Liquid refrigerant at up to 41.5 bar has to get from the union outside an air conditioner's casing to the coil inside. An upright slot in the front panel lets out this pipe and, 29 mm above it, the gas pipe. Measure from the centre of the slot's round lower end: right, outward and up.

The pipe starts 8 mm deep in a 6.2 mm socket, with its end at 58 mm left, 93.7 mm behind the panel and 13 mm up, and heads right. It must pass square through the slot at that centre, and be straight from 17 mm behind the panel, where a foam sleeve of 26 mm outside diameter begins. The union's socket is 6.2 mm in bore and 10 mm deep. Its mouth is 34 mm right, 84 mm outward and 43 mm down, and it faces back up a line 52 degrees below horizontal to the right. Both ends are brazed. The installer tightens a nut on the union with 18 N·m, holding it with a second spanner. Yearly need: 20,000.

Soft copper bends cold and brazes at both ends, so one length on a CNC bender makes the whole run. Tube of 6 mm fits both 6.2 mm sockets with 0.1 mm all round. A 0.8 mm wall leaves a 4.4 mm bore and stands 4.15 × 6 / (2 × 0.8) = 16 MPa at full pressure.

From the coil the pipe runs right and turns towards the front on a 20 mm radius. It comes down the 13 mm on the way and straightens, again on 20 mm, about 23 mm behind the panel. From there it is square to the panel and straight inside its sleeve.

Outside, one right-angle bend turns it down along the union's line. I give this bend a 28 mm radius, because the sleeve has to follow it: the inside of the sleeve still curves on 15 mm and should not crease. That leaves 27 mm of straight pipe before the union, so the socket slides on freely and the brazing flame stays off the bend.

The part in CadQuery (millimetres):

```python
"""Liquid pipe. The origin lies 328 mm left of the point that the brief measures from, and 177 mm below it; x runs right, y into the casing, z up."""

from math import cos, radians, sin, tan
import cadquery as cq

OPEN_R = 254
THIN_D = 6
TUBE_PITCH = 32
SOCKET = 8
NIPPLE = 20
ROW_PITCH = TUBE_PITCH * sin(radians(60))
COIL_Y, GAS_Z, LIQUID_Z, PIPE_X = 66, 206, 177, 328
TUBE_END = OPEN_R + 12
TAIL_ANGLE = 52
PIPE_BEND = 20
TAIL = cq.Vector(cos(radians(TAIL_ANGLE)), 0, -sin(radians(TAIL_ANGLE)))
LIQUID = dict(z=LIQUID_Z, d=THIN_D, wall=0.8, out=84, radius=28, drop=55)
UNION_SOCKET = 10


def tube(points, radii, d, bore):
    edges = []
    start = points[0]
    for before, corner, after, radius in zip(points, points[1:], points[2:], radii):
        along = (corner - before).normalized()
        onward = (after - corner).normalized()
        setback = radius * tan(along.getAngle(onward) / 2)
        bend_start = corner - along * setback
        bend_end = corner + onward * setback
        edges.append(cq.Edge.makeLine(start, bend_start))
        edges.append(cq.Edge.makeTangentArc(bend_start, along, bend_end))
        start = bend_end
    edges.append(cq.Edge.makeLine(start, points[-1]))
    path = cq.Workplane(obj=cq.Wire.assembleEdges(edges))

    return (
        cq.Workplane(cq.Plane(origin=points[0], normal=points[1] - points[0]))
        .circle(d / 2)
        .circle(bore / 2)
        .sweep(path)
    )


def tail(line, length):
    """The corner where a pipe turns down, and a point so far along its tail."""
    corner = cq.Vector(PIPE_X, -line["out"], line["z"])
    return [corner, corner + TAIL * length]


def pipe_path(line):
    """Corner points from the nipple to the union, and the radii between."""
    y, z = COIL_Y + ROW_PITCH, GAS_Z - TUBE_PITCH / 2
    inside = [
        cq.Vector(TUBE_END + NIPPLE - 2 * SOCKET, y, z),
        cq.Vector(PIPE_X, y, z),
        cq.Vector(PIPE_X, 25, LIQUID_Z),
    ]
    return inside + tail(line, line["drop"] + UNION_SOCKET), [PIPE_BEND, PIPE_BEND, line["radius"]]


result = tube(*pipe_path(LIQUID), LIQUID["d"], LIQUID["d"] - 2 * LIQUID["wall"])
```
